- Fixes a shield loop to the front of a tap changer's laminate bar and connects it electrically to the screws in the bar.
- Datum: the loop's mounting flat, the bar's front face and the bar's mid-height. "Inward" is from the flat towards the phase's middle.
- Loop: 16 mm aluminium rod, standing square to the bar. Its flat is 58 long with two M5 threads, 50 in front of the bar, 15 above and below mid-height. Its front crown is 58 in front of the bar.
- Loop weight: 2.7 N, acting 80 behind those threads.
- Bar: two 6.6 holes, 24.5 inward, 19 above and below mid-height.
- Between them, at mid-height: a guide screw with a 14 mm washer, 18.5 inward, and a nut 30 across flats, 48.5 inward. The nut is tightened with a box spanner.
- No edge may stand out past the loop, where the field is high.
- Oil at 110 °C.
- Quantity: 1,800 a year.

The loop stands square to the bar, so the bracket is an angle, laser cut from 4 mm aluminium 5052-H32 and bent once to a 5 mm inside radius.

The leg lies in the plane of the loop, so the loop's weight loads it on edge, where it is stiff. The two M5 screws take 2.7 × 80 / 30 = 7 N each. The leg is 56 mm wide, within the 58 mm flat, and ends 56 mm from the bar, 2 mm behind the loop's crown. Its corners have 5 mm radii.

The foot is 32.5 mm long. A notch 20 mm wide splits it into two toes, one for each M6 screw. It clears the guide's washer by 3 mm above and below, and by 0.5 mm at its root. It also opens the foot towards the stud nut, whose flat would otherwise be 1 mm from the edge.

The foot's holes start 12 mm past the bend, so bending does not distort them.

The model, in build123d:

```python
"""Loop bracket."""

from build123d import *

MID_Y = 30
SIDES = (-1, 1)
CLEAR = {5: 5.5, 6: 6.6, 8: 9, 12: 13.5}  # clearance holes, ISO 273
LOOP_W = 160
LOOP_SCREWS = 30
LOOP_SEAT = 6.5
LOOP_X = 145
FOOT_X = 114
BRACKET_T, BRACKET_W, BRACKET_BEND, BRACKET_R, BRACKET_EDGE = 4, 56, 5, 5, 8
FOOT_SCREWS, NOTCH_W, NOTCH_ROOT = 38, 20, 11
LOOP_FRONT = LOOP_W / 2 - MID_Y
BRACKET_LEG = LOOP_FRONT + 6  # its edge stays behind the crown of the loop
LOOP_REACH = LOOP_X - LOOP_SEAT - FOOT_X
screw_x = LOOP_REACH

toe = screw_x + BRACKET_EDGE
with BuildPart() as angle:
    with BuildSketch(Plane.XZ) as section:
        Polygon((0, 0), (toe, 0), (toe, BRACKET_T), (BRACKET_T, BRACKET_T), (BRACKET_T, BRACKET_LEG), (0, BRACKET_LEG), align=None)
        fillet(section.vertices().sort_by_distance((0, 0))[1], BRACKET_BEND)
        fillet(section.vertices().sort_by_distance((0, 0))[0], BRACKET_BEND + BRACKET_T)
    extrude(amount=BRACKET_W / 2, both=True)
    fillet(angle.edges().filter_by(Axis.Z).group_by(Axis.X)[-1] + angle.edges().filter_by(Axis.X).group_by(Axis.Z)[-1], BRACKET_R)
    with Locations(*[(screw_x, side * FOOT_SCREWS / 2) for side in SIDES]):
        Hole(CLEAR[6] / 2)
    with Locations(Plane.YZ), Locations(*[(side * LOOP_SCREWS / 2, LOOP_FRONT) for side in SIDES]):
        Hole(CLEAR[5] / 2)
    with BuildSketch():
        with Locations((toe, 0)):
            RectangleRounded(2 * (toe - NOTCH_ROOT), NOTCH_W, BRACKET_R)  # clears the end nut and the guide screw
    extrude(amount=BRACKET_T, mode=Mode.SUBTRACT)

result = angle.part
```
